Once its seal is tight, a vacuum gun's shaft must also be locked against sliding and turning by the same hand-tightened cap. Design the piece that grips it.

- Shaft: 19.05 mm, ground stainless. It is also a sealing surface and must not be marked.
- Datum: the flat rear face of a thrust ring, 23.2 mm across.
- The cap closes from behind with an inner cone at 30° to the axis, 23.5 mm across at 2.49 mm and 19.3 mm at 6.13 mm. Ahead of it the bore is 23.5 mm.
- The cap pushes with about 590 N.
- Hold at least 57 N along the shaft and 0.55 N m round it.
- Let the shaft go when the cap is slackened a quarter turn.
- The place is in air, at room temperature. The shop builds 200 guns a year.

Brass C360 is softer than the ground shaft and does not gall on stainless, so it can grip a sealing surface. The ring is turned and then slit once.

Its rear is a 30° cone that matches the cap's, from 23.2 mm down to 20.6 mm at the 5 mm end. The cap's 590 N becomes about 590 / tan 42° = 655 N of squeeze, friction on the cone included. The flat front end also rubs on the thrust ring as the ring closes, which takes 0.21 × 590 = 124 N and leaves 531 N. At the same friction of 0.21 on the shaft, that holds about 110 N or 1.05 N m, 1.9 times either load and nearly 1.4 times both together.

The bore is 19.1 mm. To close the 0.05 mm of play the ring loses only 0.16 mm of its circumference, so the 2 mm slit never shuts. When the cap backs off, the ring springs open. The front 2.75 mm is left cylindrical, and its flat end bears on the thrust ring.

CAD program (FreeCAD, mm):

```python
"""Grip ring. A slit cone. With the cap at 3 N m it holds the shaft with 110 N or 1.05 N m; the tilted head turns it with 0.55."""

from math import radians, tan

import FreeCAD as App
import Part
from FreeCAD import Vector

SHAFT_FIT = 19.1
THRUST_D = 23.2
GRIP_L, GRIP_TIP, GRIP_ANGLE, GRIP_SLIT = 5, 20.6, 30, 2
GRIP_SLOPE = 2 * tan(radians(GRIP_ANGLE))

shoulder = GRIP_L - (THRUST_D - GRIP_TIP) / GRIP_SLOPE
disc = Part.makeCylinder(THRUST_D / 2, shoulder)
cone = Part.makeCone(THRUST_D / 2, GRIP_TIP / 2, GRIP_L - shoulder, Vector(0, 0, shoulder))
bore = Part.makeCylinder(SHAFT_FIT / 2, GRIP_L)
slit = Part.makeBox(THRUST_D, GRIP_SLIT, GRIP_L, Vector(0, -GRIP_SLIT / 2, 0))

result = disc.fuse(cone).cut(bore).cut(slit).removeSplitter()
Part.show(result)
```
